The upper body of a folding toy quadcopter closes over a deck and holds both front arms. Heights are from the floor, y from mid-body with the nose negative.

- Deck: 125 x 59 mm, joint at 29.7. Screw sockets for 3.8 mm posts at (±22.6, -17.5), (±20, -45) and (±7, 45), their floors at 29.2; 1.7 mm tapping screws enter from below.
- Arms: 11 mm wide, with 4 mm eyes between 29.9 and 36.1 at the first pair, with a 2 mm high rim cam of 6.8 mm radius. They point 30° ahead of crosswise and fold back 118°.
- Hold each arm at both ends against 4.4 mNm. Take 8 N, 81 mm out, against the open stop.
- Sensing head: plate 27 x 36.6 at y -14.8, underside at 41.6, two sprung hooks, plug at y -2.
- Button: 10.6 mm, y 13.4, with a 12.8 mm flange and a 2 mm key.
- Nose lens: 34 mm wide, up to 33.6.
- Antenna: 0.4 mm wire, out just above the joint at (19.5, 12).
- 200,000 a year.

At this volume one ABS moulding can be cover, hinge and detent at once. The walls are 0.9 to 1 mm, and everything inside stands along the draw.

Six posts come down to the deck's sockets. The two at the arms are also the hinge pins, 3.8 mm in a 4 mm eye, with ribs that stop 0.1 mm above the eye.

Beside each hinge hangs a finger rooted at height 41. It bends 0.6 mm to ride over the cam. At either end of travel its crest still presses on the cam's end and pushes the arm onto its stop, so no spring is needed.

The ends of the arm slots are the stops. The open one takes about 8 x 81/13.5 = 48 N, more than a thin edge should carry alone, so ribs back both ends and one more ties the open stop to the hinge.

The roof has a sunk seat for the head, with a shaft for each hook. A flat ring with a small fork traps the button's flange and keeps it from turning.

The part in CadQuery (millimetres):

```python
"""Top shell."""

import math
import cadquery as cq

WALL = 0.9
DRAFT = 1.0
RIB_DRAFT = 0.6
PLAY = 0.15
SHELL_PILOT = 1.4
ROTOR_X = 90.5
FRONT_ROTOR_Y, REAR_ROTOR_Y = -62.5, 89
FRONT_Z, REAR_Z = 33.5, 10.5  # motor axes; the rear rotors fold in under the front arms
SWEEP = 30  # open arms, from the crosswise line
FOLD = 118
PIVOT = (-81.3, 5)  # hinge axis from the rotor axis, on arm A
ARM_HALF = 5.5
ARM_RIM = -3.6
ROOT_TOP = 2.6
DOG_LEG = 30
EYE_R = 5.8
CAM_R = 6.8
DETENT_AT = -115
NOSE_FLAT = 0.1
TOP_SEAM = FRONT_Z + ARM_RIM - 0.2
DECK_Z = 26.6
WAIST_FRONT, TAIL_CORNER, TAIL_APEX = (20, 2), (16.9, 61), (0, 63, 70)
BODY_HALF = [(0, -65.7, 50), (28.1, -55.5, 16.5), (29.4, -8.8, 1.8), (*WAIST_FRONT, 4), (*TAIL_CORNER, 2), TAIL_APEX]
ROOF_ROWS = [(-66, 14, 37.2), (-50, 13.9, 41.3), (-33, 13.7, 43.8), (-15, 13.3, 44.9), (8, 12.8, 45.3), (31, 12.4, 45.3), (54.5, 11.9, 44.8)]
ROOF_T, ROOF_CROWN, ROOF_REACH, ROOF_FALL, ROOF_BULGE, ROOF_EDGE = 1.0, 0.5, 33, 7.2, 0.6, 0.7
TAIL_SLOPE, TAIL_BLEND = 43, 4
POST_D = 3.8
POST_RIB = 5.6
POST_END = 2.6
NOSE_POST = (20, -45)
TAIL_POST = (7, 45)
HINGE_PLAY = 0.1  # over the eye, with the screw tight; as much lies under it
GUSSET_L = 14
FRONT_STOPS = [(22.5, -1.7), (28.8, -33.7)]
STOP_TIE_X, STOP_TIE_T, STOP_TIE_END = 25.8, 1.2, -22.6  # a rib over the front slot ties its open stop to the hinge's gusset
FINGERS, FINGER_R, FINGER_SIDES, NOSE_RAMP = [(6.2, 0.9, 41), (6, 1, 23.5)], CAM_R + 0.35, (-1.8, 4.2), 1
ANTENNA_Y = 12
BUTTON_Y = 13.4
BUTTON_D = 10.6
BUTTON_FLANGE, BUTTON_SEAT, BUTTON_KEY = 12.8, 43, 2
LENS_HALF = 17
LENS_TOP = 33.6
HEADER_Y = -2
HEADER_PITCH = 2.54
HEADER_PINS = 4
RECESS_W, RECESS_L, RECESS_R, HEAD_Y = 27.4, 37, 3.2, -14.8
RECESS_FLOOR = 41.6
HOOK_X = 8.6
HOOK_W = 4
HOOK_T = 1.1
HOOK_BARB = 0.4
HOOK_CATCH = 36.4
CORNERS = [
    ("front right", "A", (ROTOR_X, FRONT_ROTOR_Y, FRONT_Z), -SWEEP, 89, (-107, 80)),
    ("front left", "B", (-ROTOR_X, FRONT_ROTOR_Y, FRONT_Z), 180 + SWEEP, 85, (107, 106)),
    ("rear left", "A", (-ROTOR_X, REAR_ROTOR_Y, REAR_Z), 180 - SWEEP, 16, (-102, 74)),
    ("rear right", "B", (ROTOR_X, REAR_ROTOR_Y, REAR_Z), SWEEP, 60, (110, 29)),
]
SIDE = {"A": 1, "B": -1}  # the side of its own y to which an arm folds; A turns clockwise from above
FRONT, REAR = (0, 1), (2, 3)


def tan(angle):
    return math.tan(math.radians(angle))


def polar(r, angle, about=(0, 0)):
    return about[0] + r * math.cos(math.radians(angle)), about[1] + r * math.sin(math.radians(angle))


def pair(point):
    return [(point[0], *point[1:]), (-point[0], *point[1:])]


def both_sides(half):
    """A whole plan from its right half."""
    return half + [(-c[0], *c[1:]) for c in reversed(half) if c[0]]


def oblong(x0, x1, y0, y1, r=0):
    return [(x0, y0, r), (x1, y0, r), (x1, y1, r), (x0, y1, r)]


def centred(w, l, r=0, x=0, y=0):
    return oblong(x - w / 2, x + w / 2, y - l / 2, y + l / 2, r)


def moved(corners, place):
    """Corners turned and then shifted to place (x, y, angle)."""
    x, y, angle = place
    c, s = math.cos(math.radians(angle)), math.sin(math.radians(angle))
    return [(x + c * p[0] - s * p[1], y + s * p[0] + c * p[1], *p[2:]) for p in corners]


def outline(corners, inset=0.0, z=0.0):
    """The face inside corners (x, y, radius), drawn in by inset."""
    points = [cq.Vector(c[0], c[1], z) for c in corners]
    turn = math.copysign(1, sum(a.cross(b).z for a, b in zip(points, points[1:] + points[:1])))
    bends = []
    for k, p in enumerate(points):
        a, b = (p - points[k - 1]).normalized(), (points[(k + 1) % len(points)] - p).normalized()
        p = p + cq.Vector(-a.y - b.y, a.x + b.x, 0) * (turn * inset / (1 + a.dot(b)))
        r = corners[k][2] if len(corners[k]) > 2 else 0
        r = r and max(r - inset * math.copysign(1, a.cross(b).z * turn), 0.2)
        half = math.acos(max(min(a.dot(b), 1), -1)) / 2
        middle = p + (b - a).normalized() * (r * (1 / math.cos(half) - 1)) if r else None
        bends.append((p - a * (r * math.tan(half)), middle, p + b * (r * math.tan(half))))
    edges = []
    for (start, middle, end), following in zip(bends, bends[1:] + bends[:1]):
        if middle is not None:
            edges.append(cq.Edge.makeThreePointArc(start, middle, end))
        if (following[0] - end).Length > 1e-5:
            edges.append(cq.Edge.makeLine(end, following[0]))
    return cq.Face.makeFromWires(cq.Wire.assembleEdges(edges))


def loft(sections, ruled=True):
    return cq.Workplane(obj=cq.Solid.makeLoft([s.outerWire() for s in sections], ruled))


def prism(corners, z0, z1, draft=0.0, inset=0.0):
    """Extrudes a plan from z0 to z1; it narrows on the way by draft, or widens if that is negative."""
    if not draft:
        return cq.Workplane(obj=cq.Solid.extrudeLinear(outline(corners, inset, z0), cq.Vector(0, 0, z1 - z0)))
    return loft([outline(corners, inset, z0), outline(corners, inset + abs(z1 - z0) * tan(draft), z1)])


def posts(places, d, z0, z1, draft=0.0):
    """Round posts or holes, d across at z0."""
    h = z1 - z0
    if draft:
        post = cq.Solid.makeCone(d / 2, d / 2 - h * tan(draft), h)
    else:
        post = cq.Solid.makeCylinder(d / 2, h)
    return cq.Workplane("XY", origin=(0, 0, z0)).pushPoints(places).eachpoint(lambda at: post.moved(at), True)


def arm_place(k):
    return (*CORNERS[k][2][:2], CORNERS[k][3])


def on_arm(k, corners):
    """Points drawn on arm A, as they lie on the open arm k."""
    return moved([(c[0], c[1] * SIDE[CORNERS[k][1]], *c[2:]) for c in corners], arm_place(k))


def hinge(k):
    return on_arm(k, [PIVOT])[0]


def waist(y):
    """The point of the straight waist line at y."""
    (x0, y0), (x1, y1) = WAIST_FRONT, TAIL_CORNER
    return x0 + (x1 - x0) * (y - y0) / (y1 - y0), y


def sided(corners, side):
    return [(side * c[0], *c[1:]) for c in corners]


BODY_PLAN = both_sides(BODY_HALF)
RECESS_PLAN = centred(RECESS_W, RECESS_L, RECESS_R, y=HEAD_Y)


def dog_leg(side):
    """On one flank of the arm: the kink, and the point where the flank runs into the eye."""
    x, y = polar(EYE_R, 90 * side - DOG_LEG, PIVOT)
    return (x + (y - ARM_HALF * side) / tan(DOG_LEG), ARM_HALF * side), (x, y)


def eye_rib(heading, length):
    return moved(oblong(0, length, -WALL / 2, WALL / 2), (*PIVOT, heading))


def roof_section(y, band, top):
    """The crowned middle band with a flank falling away on each side."""
    crease, eaves = top - ROOF_CROWN, top - ROOF_FALL
    edges = [cq.Edge.makeThreePointArc(cq.Vector(-band, y, crease), cq.Vector(0, y, top), cq.Vector(band, y, crease))]
    for side in (1, -1):
        edges.append(
            cq.Edge.makeThreePointArc(
                cq.Vector(side * band, y, crease),
                cq.Vector(side * (band + ROOF_REACH) / 2, y, (crease + eaves) / 2 + ROOF_BULGE),
                cq.Vector(side * ROOF_REACH, y, eaves),
            )
        )
    skirt = [cq.Vector(ROOF_REACH, y, eaves), cq.Vector(ROOF_REACH, y, 0), cq.Vector(-ROOF_REACH, y, 0), cq.Vector(-ROOF_REACH, y, eaves)]
    edges += [cq.Edge.makeLine(a, b) for a, b in zip(skirt, skirt[1:])]
    return cq.Face.makeFromWires(cq.Wire.assembleEdges(edges))


def top_body(inset):
    """The top shell as a solid, drawn in by inset."""
    rows = [(y, band, top - ROOF_T * inset / WALL) for y, band, top in ROOF_ROWS]
    y, band, top = rows[-1]
    y -= inset / 2
    rows[-1] = (y, band, top)
    tail = loft([roof_section(y, band, top), roof_section(y + 10, band, top - 10 * tan(TAIL_SLOPE))])
    body = (
        loft([roof_section(*row) for row in rows], ruled=False)
        .union(tail)
        .edges(cq.selectors.BoxSelector((-50, y - 0.01, TOP_SEAM + 1), (50, y + 0.01, 60)))
        .fillet(TAIL_BLEND - inset)
        .intersect(prism(BODY_PLAN, TOP_SEAM - inset * 2, 50, DRAFT, inset))
    )
    if not inset:
        skirt = body.faces().filter(lambda f: abs(f.normalAt().z) < 0.1)
        body = skirt.edges().filter(lambda e: e.BoundingBox().zmin > TOP_SEAM + 1).fillet(ROOF_EDGE)
    return body


def arm_slot(k):
    """The plan that the root of arm k sweeps; its two ends are the stops."""
    reach = PIVOT[0] + 22
    opened = [dog_leg(-1)[1], (*dog_leg(-1)[0], 4), (reach, -ARM_HALF)]
    folded = [(reach, ARM_HALF), (*dog_leg(1)[0], 3), dog_leg(1)[1]]
    folded = moved(moved(folded, (-PIVOT[0], -PIVOT[1], 0)), (*PIVOT, FOLD))
    return on_arm(k, [*opened, polar(24, 20, PIVOT), polar(24, 70, PIVOT), *folded])


def finger_plans(k):
    """The finger's section at its tip and at its root, the V along it that bears on the cam, and the start of this V's ramp."""
    crest, tip, _ = FINGERS[k in REAR]
    back = FINGER_R + 0.1
    noses = [[(r, -NOSE_FLAT), (back, r - back - NOSE_FLAT), (back, back - r + NOSE_FLAT), (r, NOSE_FLAT)] for r in (crest, CAM_R + 0.2)]
    plans = oblong(FINGER_R, FINGER_R + tip, *FINGER_SIDES), oblong(crest + 0.2, FINGER_R + tip + 0.15, FINGER_SIDES[0] - 0.2, FINGER_SIDES[1] + 0.2), *noses
    return [on_arm(k, moved(plan, (*PIVOT, DETENT_AT))) for plan in plans]


def screw_posts(body, places, floor, top):
    """Posts that come down into the pads of the shell whose underside is floor."""
    body = body.union(posts(places, POST_D, floor + POST_END, top, -RIB_DRAFT))
    return body.cut(posts(places, SHELL_PILOT, floor + POST_END, floor + POST_END + 5.5, RIB_DRAFT))


def hinge_fittings(k, floor, top):
    """The post, the ribs that keep arm k down on it, a gusset over the open arm, and the detent finger."""
    z, root = CORNERS[k][2][2], FINGERS[k in REAR][2]
    body = prism(on_arm(k, eye_rib(-DOG_LEG, GUSSET_L)), z + ROOT_TOP + HINGE_PLAY, top, -RIB_DRAFT)
    for size in ((POST_RIB, WALL), (WALL, POST_RIB)):
        body = body.union(prism(centred(*size, 0, *hinge(k)), z + ROOT_TOP + HINGE_PLAY, top, -RIB_DRAFT))
    body = screw_posts(body, [hinge(k)], floor, top)
    at_tip, at_root, nose, ramp = finger_plans(k)
    rim = z + ARM_RIM
    return (
        body.union(loft([outline(at_tip, z=rim - NOSE_RAMP), outline(at_root, z=root)]))
        .union(prism(at_root, root, top, -RIB_DRAFT))
        .union(prism(nose, rim, top, -RIB_DRAFT))
        .union(loft([outline(ramp, z=rim - NOSE_RAMP), outline(nose, z=rim)]))
    )


TOP_POSTS = [*pair(NOSE_POST), *pair(TAIL_POST)]
HEADER_WINDOW = centred(HEADER_PINS * HEADER_PITCH + 1, HEADER_PITCH + 1, 0.5, y=HEADER_Y)
HOOK_SHAFT = oblong(HOOK_X - HOOK_T - HOOK_BARB - 0.3, HOOK_X + 0.02, HEAD_Y - HOOK_W / 2 - 0.3, HEAD_Y + HOOK_W / 2 + 0.3)
LENS_NOTCH = oblong(-LENS_HALF, LENS_HALF, -66, -56)


def top_notches(body):
    """Slots of the front arms, and notches for the lens and the antenna."""
    for k in FRONT:
        body = body.cut(prism(arm_slot(k), TOP_SEAM, FRONT_Z + ROOT_TOP + 0.2, RIB_DRAFT, -0.03))
    body = body.cut(prism(LENS_NOTCH, TOP_SEAM, LENS_TOP, DRAFT, -0.15))
    return body.cut(prism(centred(6, 1.2, 0, *waist(ANTENNA_Y)), TOP_SEAM, TOP_SEAM + 1))


inside = hinge_fittings(0, DECK_Z, 46).union(hinge_fittings(1, DECK_Z, 46))
inside = screw_posts(inside, TOP_POSTS, DECK_Z, 46)
inside = inside.union(prism(RECESS_PLAN, RECESS_FLOOR - WALL, 46, -DRAFT, -WALL + 0.05))
for x, y in (p for stop in FRONT_STOPS for p in pair(stop)):
    foot, root = [oblong(x, x - math.copysign(reach, x), y - half, y + half) for reach, half in ((2, WALL / 2), (11.3, WALL / 2 + 0.2))]
    inside = inside.union(loft([outline(foot, z=TOP_SEAM + 1), outline(root, z=RECESS_FLOOR - WALL)]))
    inside = inside.union(prism(root, RECESS_FLOOR - WALL, 46, -RIB_DRAFT))
for side in (1, -1):
    tie = oblong(STOP_TIE_X - STOP_TIE_T / 2, STOP_TIE_X + STOP_TIE_T / 2, FRONT_STOPS[1][1], STOP_TIE_END)
    inside = inside.union(prism(sided(tie, side), FRONT_Z + ROOT_TOP + 0.2, 46, -RIB_DRAFT))
# Flat seat of the button, and the fork that keeps it from turning
inside = inside.union(posts([(0, BUTTON_Y)], BUTTON_FLANGE + 0.4, BUTTON_SEAT, 46))
for x, y in pair((BUTTON_KEY / 2 + PLAY + WALL / 2, BUTTON_Y + BUTTON_FLANGE / 2 + 1.1)):
    inside = inside.union(prism(centred(WALL, 1.8, 0, x, y), BUTTON_SEAT - 1.7, 46))
    inside = inside.union(prism(centred(WALL, 1.8, 0, x, y), BUTTON_SEAT - 1.7, BUTTON_SEAT - 2.4, 20))
inside = inside.intersect(top_body(WALL / 2))

shell = top_notches(top_body(0).cut(top_body(WALL)))
shell = (
    shell.union(inside)
    .cut(prism(RECESS_PLAN, 47, RECESS_FLOOR, DRAFT, -0.05))
    .cut(prism(HEADER_WINDOW, RECESS_FLOOR - WALL, RECESS_FLOOR))
)
# A shaft for each hook of the head, whose barb catches under its outer wall
for side in (1, -1):
    shell = shell.union(prism(sided(HOOK_SHAFT, side), HOOK_CATCH, RECESS_FLOOR, -RIB_DRAFT, -WALL))
    shell = shell.cut(prism(sided(HOOK_SHAFT, side), HOOK_CATCH, RECESS_FLOOR, -RIB_DRAFT))
shell = shell.cut(posts([(0, BUTTON_Y)], BUTTON_D + 0.5, BUTTON_SEAT, 46))
shell = shell.cut(posts([(0, BUTTON_Y)], BUTTON_D + 1.2, BUTTON_SEAT, BUTTON_SEAT + 0.5, 40))

result = shell
```
